- Seals a flat cover over two hand windows in a robot's forearm, behind which toothed belts run.
- Datum: one corner of the cover, x across and y along.
- Cover: flat aluminium, 59 × 210, corner radius 8, on a raised pad of the casting, milled flat, about 60 × 211.
- Windows in the casting: x = 8 to 51; y = 13 to 89 and 123 to 197; corner radius 11.
- M4 screws at x = 15 and 44, y = 6, 106 and 204.
- Keeps out dust and splashed water (IP64). Gear grease and oil mist may touch it from inside.
- The cover is opened whenever a belt is changed, and both faces are flat.
- 200 needed each year.

Oil mist decides the rubber: NBR stands it. I cut the gasket from 1.5 mm sheet, and the screws squeeze it to 1.2 mm. That 20 % takes up what the thin cover bows between screws about 100 mm apart.

One piece seals both windows. The 34 mm bridge between them carries the middle pair of screws and keeps the frame in shape while a fitter lays it in. The long sides are only 8 mm wide; a 4.5 mm hole there would leave under 2 mm of rubber on each side. So all six holes lie in the ends and the bridge.

The outline follows the cover. No wall stands round the pad, so the rubber is free to spread. A laser cuts it straight from the drawing, with no cutting die to pay for at this number.

CAD program (CadQuery, mm):

```python
"""Window gasket. The origin is on the forearm's elbow pivot; the brief's corner lies at x = -201, y = -131."""

import cadquery as cq

CLEAR = {3: 3.4, 4: 4.5, 5: 5.5, 6: 6.6, 8: 9, 10: 11, 12: 13.5, 16: 17.5, 20: 22}
GASKET = {"t": 1.5}
WINDOWS = {"x": (-193, -150), "ys": ((-118, -42), (-8, 66)), "rim": (8, 13), "screws": ((-186, -157), (-125, -25, 73))}  # a hand lays the motors' belts on through them


def grid(xs, ys):
    return [(x, y) for x in xs for y in ys]


WINDOW_SCREWS = {"places": grid(*WINDOWS["screws"]), "m": 4}


def rounded(x0, x1, y0, y1, corner):
    return (
        cq.Workplane("XY")
        .box(x1 - x0, y1 - y0, GASKET["t"], centered=False)
        .edges("|Z")
        .fillet(corner)
        .translate((x0, y0, 0))
    )


def window_plan():
    (x0, x1), (side, end) = WINDOWS["x"], WINDOWS["rim"]
    return rounded(x0 - side, x1 + side, WINDOWS["ys"][0][0] - end, WINDOWS["ys"][1][1] + end, 8)


part = window_plan()
for ys in WINDOWS["ys"]:
    part = part.cut(rounded(*WINDOWS["x"], *ys, 11))

holes = (
    cq.Workplane("XY")
    .pushPoints(WINDOW_SCREWS["places"])
    .circle(CLEAR[WINDOW_SCREWS["m"]] / 2)
    .extrude(GASKET["t"])
)

result = part.cut(holes)
```
